A drilling rig's mast swings on a short 160 mm shaft in a bushed hub. Something must close the shaft's free end and keep the mast from lifting out of the hub. That retainer is the part to design.

- The shaft's end has six tapped M20 holes on a 104 mm circle.
- A 158 mm shim lies between shaft and retainer. Its thickness is picked to leave 0.2 mm of end play.
- The retainer turns with the shaft against a bronze flange, 160 mm inside and 220 outside.
- A grease nipple stands 10.5 mm high on the shaft's end, 68 mm from the axis and midway between two screw holes. A 15 mm grease coupler must reach it with everything fitted.
- Lifting force: 250 kN. Swing: 110 degrees at 2 degrees a second.
- Outdoors, in mud. 25 a year.

A flat disc does this job, so I cut it from S355 plate and turn it to 40 mm. At 220 mm it covers the whole bronze flange, and 250 kN spreads to about 14 MPa.

The shim can only push, so the screws alone hold the plate against the lift, and it bends along their circle. From there to the middle of the flange is 43 mm. The six holes leave 2π x 52 - 6 x 22 = 195 mm of steel on that circle, so each millimetre carries 250,000 x 43 / 195 = 55,100 Nmm. In 25 mm plate that would be 529 MPa, and S355 of that thickness yields at 345. The rim's stiffness as a ring would take off some of that, but leave no room for a tilted mast, which loads one side more. At 40 mm the same sum gives 207 MPa. The 45 mm plate that the disc is cut from yields at 335, 1.6 times as much.

I ask the shaft's designer for M20 x 70 screws, 15 mm longer than a 25 mm disc would take. Through the disc and a 3 mm shim they reach 27 mm into the shaft.

The six M20 screws share 42 kN each and pass through 22 mm holes. An 18 mm hole over the nipple leaves the coupler 1.5 mm all round, and 15 mm of steel to the nearest screw holes. It reaches 77 mm from the axis, so it stays on the shim, whose edge is at 79 mm. A 25 mm hole would reach 80.5 mm, and let mud into the bush and grease out. The nipple's tip lies some 32 mm below the surface, out of harm's way, so the coupler needs a straight pipe behind it. The disc is painted, but the face toward the shaft stays bare: paint and mill scale there would scour the bronze and eat up the end play. That face is turned flat within 0.05 mm and smooth to Ra 1.6, and greased. So the disc is flame cut from 45 mm plate, turned to 40 mm and drilled.

The part in CadQuery (millimetres):

```python
"""Trunnion cap."""

import cadquery as cq

CLEAR = {3: 3.4, 4: 4.5, 5: 5.5, 6: 6.6, 8: 9, 10: 11, 12: 13.5, 16: 17.5, 20: 22, 24: 26}  # ISO 273
TRUNNION_BOLTS = {"radius": 52, "startAngle": 30, "angle": 360, "count": 6}
TRUNNION_CAP = (220, 40)  # the cap's face toward the shaft is turned, and stays bare
TRUNNION_NIPPLE = (68, 0)

cap = (
    cq.Workplane("XY")
    .circle(TRUNNION_CAP[0] / 2)
    .extrude(TRUNNION_CAP[1])
    .faces(">Z")
    .workplane(origin=(0, 0, TRUNNION_CAP[1]))
    .polarArray(**TRUNNION_BOLTS)
    .hole(CLEAR[20])
    .faces(">Z")
    .workplane(origin=(0, 0, TRUNNION_CAP[1]))
    .pushPoints([TRUNNION_NIPPLE])
    .hole(18)  # ends inside the shim's edge, which keeps mud out of the bush
)

result = cap
```
